The front of a small motor stand is open, and a belt pulley turns inside it at 3,000 rpm. Close that front against fingers and loose wires.

Sizes are from the stand's middle and from the top of the base it stands on:
- The front face is flat, 78 mm wide and 104 mm high. The opening in it is 62 mm wide and runs from the base to 45 mm up.
- The pulley's rim is 12.5 mm behind the face.
- Two 8 mm holes in the face, 77 and 91 mm up, lead a key to the coupling's set screws. They are to be covered too, but must stay accessible for service.
- M3 threads lie at ±35 mm, 22 and 88 mm up.

The stand slides 2 mm each way on the base when the belt is tensioned. A bracket stands 13.5 mm in front of it at the closest. Its crossbar lies in front of the upper threads and the higher key hole; four screws at its sides hold it, and it can be taken off. Surfaces are wiped with diluted isopropanol. 150 a year.

Everything to be covered lies in one flat face, so a flat sheet will do, with no folds. It is laser-cut from 1 mm stainless 304, which bears wiping with isopropanol without a coating.

The sheet is as wide as the stand, 78 mm, and 99 mm high. Its lower edge stays 2 mm above the base, so it does not scrape when the stand is slid to tension the belt. Its upper edge lies 101 mm up, 6 mm above the rim of the higher key hole. One sheet therefore closes both the pulley's opening and the way to the coupling.

Four M3 button-head screws in 3.4 mm holes hold it, and it comes off when the coupling has to be reached. The bracket is taken off first: it leaves as little as 10.85 mm in front of the upper heads, and the short arm of a 2 mm hex key is about 16 mm long. Sheet and heads together stand out 2.65 mm, well short of the bracket.

The part in FreeCAD (millimetres):

```python
"""Stand cover.

y = 0 is the stand's front face, and z = 0 the sheet's lower edge, 2 mm above the top of the base.
The stand_cover heights count from the underside of the base, which is 12 mm thick.
"""

import FreeCAD as App
import Part
from FreeCAD import Vector

SIDES = (-1, 1)
CLEARANCE = {3: 3.4, 4: 4.5, 5: 5.5, 6: 6.6}
thin_sheet = 1
fine_r = 1
stand_w = 78
leg_t = 8
leg_x = (stand_w - leg_t) / 2
stand_cover_z0, stand_cover_z1, stand_cover_zs = 14, 113, (34, 100)

sheet = Part.makeBox(stand_w, thin_sheet, stand_cover_z1 - stand_cover_z0, Vector(-stand_w / 2, -thin_sheet, 0))
corners = [e for e in sheet.Edges if e.BoundBox.YLength > thin_sheet / 2]
sheet = sheet.makeFillet(fine_r, corners)

holes = [Part.makeCylinder(CLEARANCE[3] / 2, thin_sheet + 2, Vector(s * leg_x, 1, z - stand_cover_z0), Vector(0, -1, 0))
         for s in SIDES for z in stand_cover_zs]

result = sheet.cut(holes)
Part.show(result)
```
